Please design the floor of a mains supply that plugs beside a gel tank; 5,000 a year. Coordinates in mm: x from the tank side, y from mid-length, z from the bench.

- Cover: opening 74×166 from x 2.5, corners R2 (tank side) and R10.5; its 6.1 bosses end at z 44, at (9,±42) and (68,±75).
- Power board: 56×123, centred at x 47.5, underside z 13, holes (24,±57.5), (71,±57.5).
- Two socket contacts: screws (34.5,±70), underside z 13.8, feet 9.6 wide; docking pushes each with about 10 N.
- Their hoods: 15.8 wide on y ±70, from x 4.5; screws (45.3,±70), seat z 13.
- Screws are 2.9; rubber feet are 3 high.

Buffer drips from slots in the ceiling (z 65.5) at y ±57, up to x 13. Switch levers, 3.6 wide, cross there at z 60 to 62. A 2.35 output wire runs along y beside the board. The board needs cooling air.

The floor has to carry live parts and keep dripping buffer away from them, so it is one flame-retardant PC-ABS moulding with a 2.5 mm plate.

A U-shaped bulkhead rises to z 65.2, just under the ceiling, and encloses the drip zone. Two 5 mm notches let the levers through, and three pairs of slots drain the bay. The air slots lie in front of the board, so nothing opens beneath it.

Four hollow pillars meet the cover's bosses at z 44. Their 6.7 mm bores let short 9.5 mm screws sit deep inside. Smaller bosses, cored to 2.3 mm for thread-forming screws, carry board, contacts and hoods at their own heights. Cheeks beside each contact's foot stop it turning under the docking push. Ribs and the bulkhead's sides centre the hoods. Two forks with 2 mm slots grip the 2.35 mm wire between bulkhead and board.

The model, in build123d:

```python
"""Base. Carries the power board and the contacts. A bulkhead up to the ceiling shuts off the drained bay under the ceiling slots, which take the fins of the tank's lid."""

from build123d import *

DRAFT, WALL = 0.5, 2.5
TOP = 68  # tank rim and module top
SIDES = (1, -1)  # rear (black, minus) and front (red, plus)
PLUG_Y = 70
PAD_X = -3
FIN_Y = 57
FIN_Z = 58.5
SHROUD_L = 7.5
MOD_W = 79
MOD_L = 171
DOCK_R = 4.5
CORNER_R = 13
CEILING = TOP - WALL
VENT_W = 2
VENT_PITCH = 5
BASE_Z, BASE_PLAY, RIB, CHEEK = 3, 0.25, 1.8, 1.3
FLOOR = BASE_Z + WALL
BOSS_D, PILOT_D, SCREW_HOLE = 6.5, 2.3, 3.2
PILLAR_D, PILLAR_BORE, PILLAR_Z = 10.5, 6.7, 44
PILLARS = [(x, s * y) for x, y in ((9, 42), (68, 75)) for s in SIDES]
CLIP_X, CLIP_Y, CLIP_Z, CLIP_W, CLIP_SLOT = 16.6, (-8, 44), 30, 5.2, 2  # grips the 2.35 return wire
HOOD_X = PAD_X + SHROUD_L
HOOD_W = 15.8
HOOD_PLAY = 0.15
HOOD_SCREW_X = 40.8
HOOD_SEAT_H = 7.5
BULKHEAD_X, BULKHEAD_Y, BULKHEAD_Z, BULKHEAD_T = 13, PLUG_Y - HOOD_W / 2 - HOOD_PLAY, CEILING - 0.3, 2.3
LEVER_NOTCH = 5
CONTACT_X = 26
SEAT_Z = 13.8
FOOT_W = 9.6
FOOT_X = 8.5
FOOT_L = 8
POWER_Z = 13
POWER_HOLES = [(x, s * 57.5) for x in (24, 71) for s in SIDES]


def module_plan(inset=0):
    with BuildSketch() as plan:
        with Locations((MOD_W / 2, 0)):
            Rectangle(MOD_W - 2 * inset, MOD_L - 2 * inset)
        dock, far = plan.vertices().group_by(Axis.X)
        fillet(dock, DOCK_R - inset)
        fillet(plan.vertices().group_by(Axis.X)[-1], CORNER_R - inset)
    return plan.sketch


plate = module_plan(WALL + BASE_PLAY)
seats = [(CONTACT_X + FOOT_X, s * PLUG_Y) for s in SIDES]
hoods = [(HOOD_X + HOOD_SCREW_X, s * PLUG_Y) for s in SIDES]
edge = WALL + 2 * BASE_PLAY
with BuildPart() as base:
    extrude(plate.moved(Pos(Z=BASE_Z)), WALL)
    with BuildSketch(Plane.XY.offset(FLOOR)):
        with Locations(*PILLARS):
            Circle(PILLAR_D / 2)
    extrude(amount=PILLAR_Z - FLOOR, taper=DRAFT)
    with BuildSketch(Plane.XY.offset(BASE_Z)):
        with Locations(*PILLARS):
            Circle(PILLAR_BORE / 2)
    extrude(amount=PILLAR_Z - WALL - BASE_Z, taper=DRAFT, mode=Mode.SUBTRACT)
    with Locations(*[(x, y, PILLAR_Z) for x, y in PILLARS]):
        Hole(SCREW_HOLE / 2, WALL)
    for places, top in ((POWER_HOLES, POWER_Z), (seats, SEAT_Z), (hoods, FLOOR + HOOD_SEAT_H)):
        with BuildSketch(Plane.XY.offset(FLOOR)):
            with Locations(*places):
                Circle(BOSS_D / 2)
        extrude(amount=top - FLOOR, taper=DRAFT)
        with BuildSketch(Plane.XY.offset(top)):
            with Locations(*places):
                Circle(PILOT_D / 2)
        extrude(amount=FLOOR - 1 - top, taper=DRAFT, mode=Mode.SUBTRACT)
    with BuildSketch(Plane.XY.offset(FLOOR)):  # cheeks that keep each contact from turning
        with Locations(*seats), GridLocations(0, FOOT_W + CHEEK + 0.1, 1, 2):
            Rectangle(FOOT_L - 2, CHEEK)
        with Locations(*[(HOOD_X + RIB, s * (PLUG_Y + HOOD_W / 2 + HOOD_PLAY + RIB)) for s in SIDES]):  # these and the bulkhead centre the hoods
            Rectangle(RIB, 2 * RIB)
    extrude(amount=SEAT_Z + 1.5 - FLOOR, taper=DRAFT)
    with BuildSketch(Plane.XY.offset(FLOOR)):
        with Locations((edge, 0)):
            Rectangle(BULKHEAD_X + BULKHEAD_T - edge, 2 * BULKHEAD_Y, align=(Align.MIN, Align.CENTER))
            Rectangle(BULKHEAD_X - edge, 2 * (BULKHEAD_Y - BULKHEAD_T), align=(Align.MIN, Align.CENTER), mode=Mode.SUBTRACT)
    extrude(amount=BULKHEAD_Z - FLOOR, taper=DRAFT)
    with BuildSketch(Plane.XY.offset(BULKHEAD_Z)):
        with Locations(*[(BULKHEAD_X, s * FIN_Y) for s in SIDES]):
            Rectangle(3 * BULKHEAD_T, LEVER_NOTCH)
    extrude(amount=FIN_Z - BULKHEAD_Z, taper=DRAFT, mode=Mode.SUBTRACT)
    clips = [(CLIP_X, y) for y in CLIP_Y]
    with BuildSketch(Plane.XY.offset(FLOOR)):  # forks that hold the return wire off the power board
        with Locations(*clips):
            Rectangle(CLIP_W, RIB)
    extrude(amount=CLIP_Z + 3 - FLOOR, taper=DRAFT)
    with BuildSketch(Plane.XY.offset(CLIP_Z - CLIP_SLOT / 2)):
        with Locations(*clips):
            Rectangle(CLIP_SLOT, 2 * RIB)
    extrude(amount=5, taper=-DRAFT, mode=Mode.SUBTRACT)
    with BuildSketch(Plane.XY.offset(BASE_Z)):  # drains of the wet bay, and air inlets in front of the power board
        with Locations(*[((edge + BULKHEAD_X) / 2, y) for y in (-54, 0, 54)]), GridLocations(0, VENT_PITCH, 1, 2):
            SlotOverall(7, VENT_W)
        with Locations((56.5, -72.5)), GridLocations(2 * VENT_W, 0, 3, 1):
            SlotOverall(15, VENT_W, rotation=90)
    extrude(amount=WALL, mode=Mode.SUBTRACT)

result = base.part
```
